A servo motor needs its ratings and serial number on its side, readable for the life of the machine.

- Surface: painted aluminium, flat over 80 mm along the motor and 44 mm in height, with cooling grooves above and below.
- Text: eight lines at a 3 mm pitch, each up to 25 mm long.
- The surface reaches 100 °C and is splashed with coolant.
- It is applied last, after the motor has been tested.
- 20,000 a year.

Eight lines at 3 mm take 24 mm and the longest is 25 mm, so a label 28 wide and 26 high holds the text with a small margin. It also stays on the flat between the grooves, where no edge is left unsupported.

I choose self-adhesive polyester film, 0.2 mm thick, because it keeps its size at 100 °C and resists coolant, where paper would not. It is die-cut from the roll and can be printed with the serial number after the test. The corners have a radius of 2 mm, since square ones lift first.

CAD program (build123d, mm):

```python
"""Label."""

import math
from build123d import *

label_w = 28
label_h = 26
label_t = 0.2


def rounding(before, corner, after, r):
    """Start, middle and end of the arc of radius r that rounds a corner."""
    back, on = (before - corner).normalized(), (after - corner).normalized()
    half_angle = math.radians(back.get_angle(on)) / 2
    reach = r / math.tan(half_angle)
    return corner + back * reach, corner + (back + on).normalized() * (r / math.sin(half_angle) - r), corner + on * reach


def rounded_corners(points):
    """Each corner of a polygon as an arc's three points, or as one point if it has no third number to round it."""
    plain = [Vector(*p[:2]) for p in points]
    return [rounding(plain[k - 1], plain[k], plain[(k + 1) % len(plain)], p[2]) if len(p) > 2 else (plain[k],) for k, p in enumerate(points)]


def outline(points, plane=Plane.XY):
    corners = rounded_corners(points)
    with BuildSketch() as sketch:
        with BuildLine():
            for last, corner in zip(corners[-1:] + corners, corners):
                if (corner[0] - last[-1]).length > 1e-6:
                    Line(last[-1], corner[0])
                if len(corner) > 1:
                    ThreePointArc(*corner)
        make_face()
    face = sketch.face()
    return plane * (face if face.normal_at().Z > 0 else -face)


def rectangle_points(x0, y0, x1, y1, r):
    return [(x0, y0, r), (x1, y0, r), (x1, y1, r), (x0, y1, r)]


label_points = rectangle_points(-label_w / 2, -label_h / 2, label_w / 2, label_h / 2, 2)

with BuildPart() as label:
    extrude(outline(label_points), amount=label_t)

result = label.part
```
